Two thin leads leave a moving motor coil through a groove in its aluminium carrier. This part grips them, so that no pull reaches the coil.

- Datum: an M3 thread in the carrier
- The groove is 6 mm wide and begins 4 mm from the thread's middle; its floor lies 2.5 mm below the seat round the thread
- The leads lie side by side in a soft silicone sleeve, 3.17 mm thick, to be squeezed to 2.5 mm without damage
- Seat: 10 x 18.6 mm, sunk 3 mm into the carrier, the thread 5 mm from one end. Clamp and screw must stay within this depth; the button head is 1.65 mm high
- Strong magnets pass 3.8 mm from the carrier's face
- All carriers are alike: the groove runs out at both edges, with a seat and thread at each. The leads leave to the left on some, to the right on others, and only that side gets a clamp
- The coil moves, by up to ±3.2 mm
- 320 a year

The carrier's groove already sets the squeeze: a flat plate that lies on both its banks holds the sleeve at 2.5 mm, however hard the screw is tightened. So the clamp is a plain strip, 18 mm long, that reaches 3.3 mm past the groove.

Depth limits the thickness. The seat is 3 mm deep and the screw head takes 1.65 mm, which leaves 1.35 mm. I use 1.21 mm sheet; 1.5 mm would put the head 0.15 mm proud, in the motor's air gap.

Such a thin strip should be steel to stay flat, but ordinary steel would be pulled toward the magnets. Stainless 304 is practically non-magnetic.

The outline is 9.4 mm wide with 2.5 mm corners, 0.3 mm clear of the seat. It is symmetrical about its length, so the same piece fits left and right. I laser cut it and tumble it afterwards, because a sharp edge would work through the sleeve as the leads flex.

The part in build123d (millimetres):

```python
"""Lead clamp. Its screw at the origin. It bridges the carrier's groove and squeezes the leads in their sleeve, below the face in the air gap."""

from build123d import *

KEEPER_W = 9.4
KEEPER_L = 18
KEEPER_T = 1.21
CLEARANCE = {3: 3.4, 4: 4.5, 5: 5.5, 6: 6.6, 8: 9, 10: 11}  # ISO 273, medium

with BuildPart() as clamp:
    with BuildSketch():
        with Locations((0, (KEEPER_L - KEEPER_W) / 2)):
            RectangleRounded(KEEPER_W, KEEPER_L, 2.5)
        Circle(CLEARANCE[3] / 2, mode=Mode.SUBTRACT)
    extrude(amount=KEEPER_T)

result = clamp.part
```
